Shelf that warms a tray of goods from below in a vacuum drying oven, where hardly any heat travels by air.

Positions are from the middle of the shelf, x to the right, y to the rear.

- Tray: 430 x 390 mm, 110 mm high, slid in level from the front. It weighs up to 15 kg; design for 200 N.
- Heater plate: 410 x 410 x 8 mm, about 4 kg with its element, drawn flat against the underside. Its holes for M4 lie at (±195, ±125), (±112, -135), (±112, 0), (±112, 135), (0, -135) and (0, 0).
- Rear supports: slots for M4 at (±229, 204).
- Front supports: under the side edges at y = -165, or legs at (±195, -125).
- Chamber: 500 mm wide; 475 mm of depth is free. Shelves repeat every 148 mm.
- Up to 200 °C, 200 Pa; wiped in place with water and 70% ethanol.
- 3,000 a year.

Without air the tray is heated by contact, so the top must be flat, smooth and a good conductor. I take 4 mm sheet of 5052 aluminium, which spreads the heat beyond the heater plate and folds without cracking at a 4 mm inner radius. It is laser-cut and folded.

The shelf measures 496 x 450 mm, with 480 x 434 mm flat. That leaves 2 mm to each side wall. Sides and back rise 18 mm and keep the tray off the chamber walls. The front folds down 18 mm instead: the tray slides in over a rounded edge without a step, and the fold stiffens that edge. Its lower corners are rounded.

Fourteen 4 mm holes take flush clinch studs, twelve for the heater plate and two for the rear supports. No screw heads stand in the tray's way or collect dirt.

With goods and heater, 240 N at mid-span gives about 240 x 480/4 over 434 x 4²/6, or 25 MPa, even without help from folds and heater plate.

CAD program (build123d, mm):

```python
"""Shelf."""

from build123d import *

ROOM_D = 495
ROOM_T = 5
RIM_Y = 48
END_Y = RIM_Y + ROOM_D + ROOM_T  # outside of the back plate
SHELF_W, SHELF_D, SHELF_T, SHELF_R, SHELF_LIP, SHELF_Y = 496, 450, 4, 4, 18, 305
HOT_STUDS = [(u * 195, v * 125) for v in (-1, 1) for u in (-1, 1)] + [(u * 112, v * 135) for v in (-1, 0, 1) for u in (-1, 1)] + [(0, -135), (0, 0)]  # legs on the first two
BRACKET = 42
BRACKET_X = 229
TIE_STUDS = [(u * BRACKET_X, END_Y - ROOM_T - BRACKET + 8 - SHELF_Y) for u in (-1, 1)]  # bolt the shelf on its rear brackets
DOWN = (Align.CENTER, Align.CENTER, Align.MAX)
CUT = Mode.SUBTRACT


def facing(z_dir, x_dir):
    return lambda x=0, y=0, z=0: Plane((x, y, z), x_dir, z_dir).location


up = facing((0, 0, 1), (1, 0, 0))


def flange(length, depth, t, r, wing=0):
    """A flange that leaves the sheet along the x axis and folds down. Its wings reach into the corners, which stay 4 mm open."""
    with BuildPart() as part:
        with BuildSketch(Plane.YZ):
            with Locations((0, -r - t)):
                Circle(r + t)
                Circle(r, mode=CUT)
                Rectangle(r + t, r + t, align=Align.MIN, mode=Mode.INTERSECT)
        extrude(amount=length / 2, both=True)
        with Locations((0, r + t / 2, -r - t)):
            Box(length + 2 * wing, t, depth - r - t, align=DOWN)
    return part.part


def cut(plane, points, d, depth=20):
    """Holes through one wall, at points of the plane that lies on it."""
    with Locations(*[plane * Pos(*p) for p in points]):
        Cylinder(d / 2, depth, mode=CUT)


bend = SHELF_R + SHELF_T
a, b, lip = SHELF_W - 2 * bend, SHELF_D - 2 * bend, SHELF_LIP - bend
with BuildPart() as rounded:  # a lip with round ends
    add(flange(a, SHELF_LIP, SHELF_T, SHELF_R))
    fillet(rounded.edges().filter_by(Axis.Y).group_by(Axis.Z)[0], lip - 1)
with BuildPart() as side:  # a rim with a round front end
    add(Pos(Z=-SHELF_T) * Rot(Y=180) * flange(b, SHELF_LIP + SHELF_T, SHELF_T, SHELF_R))
    fillet(side.edges().filter_by(Axis.Y).group_by(Axis.Z)[-1].sort_by(Axis.X)[0], lip + 2)
with BuildPart() as shelf:
    Box(a, b, SHELF_T, align=DOWN)
    add(Pos(0, -b / 2) * Rot(Z=180) * rounded.part)
    add(Pos(-a / 2, 0) * Rot(Z=90) * side.part)
    mirror(about=Plane.YZ)
    add(Pos(0, b / 2, -SHELF_T) * Rot(Y=180) * flange(a, SHELF_LIP + SHELF_T, SHELF_T, SHELF_R, SHELF_R))
    cut(up(), HOT_STUDS + TIE_STUDS, 4)  # flush clinch studs M4

result = shelf.part
```
